- Joins two swinging arms and carries the customer's clamp frame. Datum: the middle pin's axis.
- Arms: inner faces 140 mm apart, each with a 12 mm hole on the datum and three more 38 mm from it, one toward the pivot and one 67.5° to either side. They are 98 mm wide and end 16.5 mm past the datum, rounded to a radius of 56.5 mm. From 60 mm short of the datum, toward the pivot, they thicken inward by 7.5 mm.
- Two fitted pins per arm, put in from between the arms; their heads are 19 mm across and 4 mm high.
- The frame's angle must be resettable in 45° steps or finer.
- A gear housing 110 mm wide passes between the saddle's sides, heads included. The arms swing 135° round a pivot 170 mm from the datum, and the housing's nose reaches 173 mm from that pivot.
- Frame: four M12 on 80 x 120 mm and two 12 mm dowels 120 mm apart; its face at most 60 mm from the datum.
- Worst moment 2,000 N m: 26 kN at each pin. Weld spatter. 300 a year.

Two cheeks and a plate make a U. The cheeks are 13 mm thick and stand 114 mm apart, so the housing passes with 2 mm on each side. The pin heads must not use up that gap, so they sink into seats 20 mm wide and 4 mm deep. The 9 mm left under them bears 26 kN at about 240 MPa, within S355.

Each cheek has a middle hole and five more round it at 45°. With the arms' side holes, half steps are possible too. The plate may face at most 45° to either side of the arms' line: at 67.5° it would run 8 mm into the arms. Set 45° ahead of the arms in the direction of the swing, it strikes the housing's nose about 121° into the 135° swing, so for that setting the drive must be limited to 115°.

The plate is 180 x 150 x 20 mm, its face 52.5 mm from the middle pins. Four M12 holes go through. Eight spare ones are blind, because the cheeks stand behind them. A 30 x 5 mm groove crosses the face.

I mill it from one block and nickel plate it. A welded U would distort, and the pin holes in both cheeks have to line up.

The model, in FreeCAD:

```python
"""Saddle. The origin is the middle pin; the tool face looks along -x."""

import math
import FreeCAD as App
import Part
from FreeCAD import Vector

PITCH = {3: 0.5, 4: 0.7, 5: 0.8, 6: 1, 8: 1.25, 10: 1.5, 12: 1.75, 16: 2}
CORE = {3: 2.5, 5: 4.2, 6: 5, 8: 6.8, 10: 8.5, 12: 10.2, 16: 14}
DRILL_POINT = 140
LEAD_IN = 0.5  # chamfer of hole mouths
TAP_RUN_OUT = 2  # pitches of drilled hole under a blind thread
ARM_Y = 62.5
ARM_T = 25
BLADE_T = 10
SADDLE_FACE, SADDLE_T, SADDLE_W, SADDLE_H = 52.5, 20, 180, 150
CHEEK_T, CHEEK_R = 13, 53.5
CHEEK_Y = ARM_Y + (ARM_T - BLADE_T) / 2  # outer face
SADDLE_GROOVE = (30, 5)
SADDLE_M12 = [(s * 40, t * 60) for s in (-1, 1) for t in (-1, 1)]
SADDLE_BLIND_M12, SADDLE_M12_DEPTH = [(s * 62.5, z) for s in (-1, 1) for z in (-60, -30, 30, 60)], 14.5
SADDLE_DOWELS, SADDLE_DOWEL_D = [(0, -60), (0, 60)], 12
SETTING_R, SETTING_STEP, FIT_D, FIT_SEAT = 38, 45, 12, (20, 4)
X = Vector(1, 0, 0)


def polar(radius, angle):
    return radius * math.cos(math.radians(angle)), radius * math.sin(math.radians(angle))


def point_length(d):
    return d / 2 / math.tan(math.radians(DRILL_POINT / 2))


def drill_depth(size, depth):
    return depth + TAP_RUN_OUT * PITCH[size]


def tapped(size, depth, mouth=LEAD_IN):
    """A blind thread from x = 0 along +x, with its core hole and the drill's point."""
    core, end = CORE[size], drill_depth(size, depth)
    lead_in = Part.makeCone(size / 2 + mouth, size / 2, mouth, Vector(0, 0, 0), X)
    thread = Part.makeCylinder(size / 2, depth - mouth, Vector(mouth, 0, 0), X)
    drilled = Part.makeCylinder(core / 2, end - depth, Vector(depth, 0, 0), X)
    point = Part.makeCone(core / 2, 0, point_length(core), Vector(end, 0, 0), X)
    return lead_in.multiFuse([thread, drilled, point])


def through(d, length, top=LEAD_IN):
    """A through hole from x = 0 along +x, with a chamfered mouth."""
    lead_in = Part.makeCone(d / 2 + top, d / 2, top, Vector(0, 0, 0), X)
    return lead_in.fuse(Part.makeCylinder(d / 2, length - top, Vector(top, 0, 0), X))


CHEEK_HOLES = [(0, 0)] + [polar(SETTING_R, k * SETTING_STEP) for k in range(-2, 3)]
SADDLE_BACK = SADDLE_T - SADDLE_FACE


def cheek_outline(y, back=SADDLE_BACK):
    corner = CHEEK_R * math.sqrt(2) - SADDLE_H / 2
    points = [polar(CHEEK_R, 45), (corner, SADDLE_H / 2), (back, SADDLE_H / 2), (back, -SADDLE_H / 2), (corner, -SADDLE_H / 2), polar(CHEEK_R, -45)]
    points = [Vector(x, y, z) for x, z in points]
    arc = Part.Arc(points[-1], Vector(CHEEK_R, y, 0), points[0])
    return Part.Face(Part.Wire(Part.makePolygon(points).Edges + [arc.toShape()]))


saddle = Part.makeBox(SADDLE_T, SADDLE_W, SADDLE_H, Vector(-SADDLE_FACE, -SADDLE_W / 2, -SADDLE_H / 2))
groove_w, groove_t = SADDLE_GROOVE
saddle = saddle.cut(Part.makeBox(groove_t, SADDLE_W, groove_w, Vector(-SADDLE_FACE, -SADDLE_W / 2, -groove_w / 2)))

for side in (-1, 1):
    cheek = cheek_outline(side * CHEEK_Y).extrude(Vector(0, -side * CHEEK_T, 0))
    outward = Vector(0, side, 0)
    for x, z in CHEEK_HOLES:
        inner = Vector(x, side * (CHEEK_Y - CHEEK_T), z)
        cheek = cheek.cut(Part.makeCylinder(FIT_D / 2, CHEEK_T, inner, outward))
        cheek = cheek.cut(Part.makeCylinder(FIT_SEAT[0] / 2, FIT_SEAT[1], inner, outward))
    saddle = saddle.fuse(cheek)
saddle = saddle.removeSplitter()

for points, hole in (
    (SADDLE_M12, through(12, SADDLE_T, 1)),
    (SADDLE_DOWELS, through(SADDLE_DOWEL_D, SADDLE_T)),
    (SADDLE_BLIND_M12, tapped(12, SADDLE_M12_DEPTH, 1)),
):
    for y, z in points:
        saddle = saddle.cut(hole.translated(Vector(-SADDLE_FACE, y, z)))

result = saddle
Part.show(result)
```
